A walk-behind scrubber runs only while the operator holds a bent rod, the bail, against the handle. One of these parts at each end of the rod makes it turn a cross shaft in the console.

- Datum: the shaft's axis and the machine's midline.
- Shaft: stainless, 10 mm in diameter, ending 111 mm from the midline. It has a 4 mm cross hole, 105 mm from the midline, for a pin 20 mm long.
- Bail: 7 mm stainless rod. Its end, square to this part, stops 109 mm from the midline, 14 mm above the shaft's axis.
- The console's side slants: it stands 98 mm from the midline at the shaft, and 100 mm at 10 mm ahead of it.
- Turn 4.5°; normal effort is tiny, but a pull on the bail can put 10 N m on each part.
- No visible play between bail and shaft.
- Bare hands, wet cloths; 3,000 a year.

Rod and shaft are parallel here and 14 mm apart, so a small flat plate links them. It is laser-cut from 8 mm 304, which fills the space from 101 to 109 mm, clears the console by 3 mm at the shaft and 1 mm at its front edge, and welds to the stainless rod's end.

The plate is 20 mm wide, as long as the pin, and reaches 7 mm past the rod's centre to leave room for a weld all round.

Play is the risk. Both plates are therefore welded to the bail first, and only then reamed in line to 10.05 mm and cross-drilled.

The pin carries the misuse load: 10 N m over the 10 mm shaft is 1,000 N at each side. The 4 mm hole leaves 2 mm of plate on either side of it.

Bare hands and wet cloths pass the plate. Rounding its four corners by 3 mm would alone leave the laser-cut edges round both faces sharp, so all outside edges of both faces are rounded by 0.5 mm too, before the plate is welded. That leaves 3 mm of flat face above the rod for its weld, and 1.5 mm of flat edge on either side of the pin's hole.

The part in CadQuery (millimetres):

```python
"""Bail lug, about the shaft's axis and the middle of the plate's thickness, 105 mm from the machine's midline; -x is ahead, +z points to the bail's rod."""

import cadquery as cq

ARM_T = 8
BAIL_AXIS = (128, -84)
BAIL_SHAFT_D = 10
BAIL_V = -70
BAIL_BORE, HUB_REACH, CROSS_PIN = BAIL_SHAFT_D + 0.05, 10, 4  # the lugs are pinned to the shaft
LUG_EDGE_R = 0.5  # for bare hands and wet cloths; rounded before welding

height = HUB_REACH + BAIL_V - BAIL_AXIS[1] + 7

lug = (
    cq.Workplane("XY", origin=(0, 0, -HUB_REACH))
    .box(2 * HUB_REACH, ARM_T, height, centered=(True, True, False))
    .edges("|Y")
    .fillet(3)
    .faces("<Y or >Y")
    .edges()
    .fillet(LUG_EDGE_R)
)

shaft_bore = cq.Workplane("XZ").circle(BAIL_BORE / 2).extrude(ARM_T, both=True)
pin_bore = cq.Workplane("YZ").circle(CROSS_PIN / 2).extrude(HUB_REACH + 1, both=True)

result = lug.cut(shaft_bore).cut(pin_bore)
```
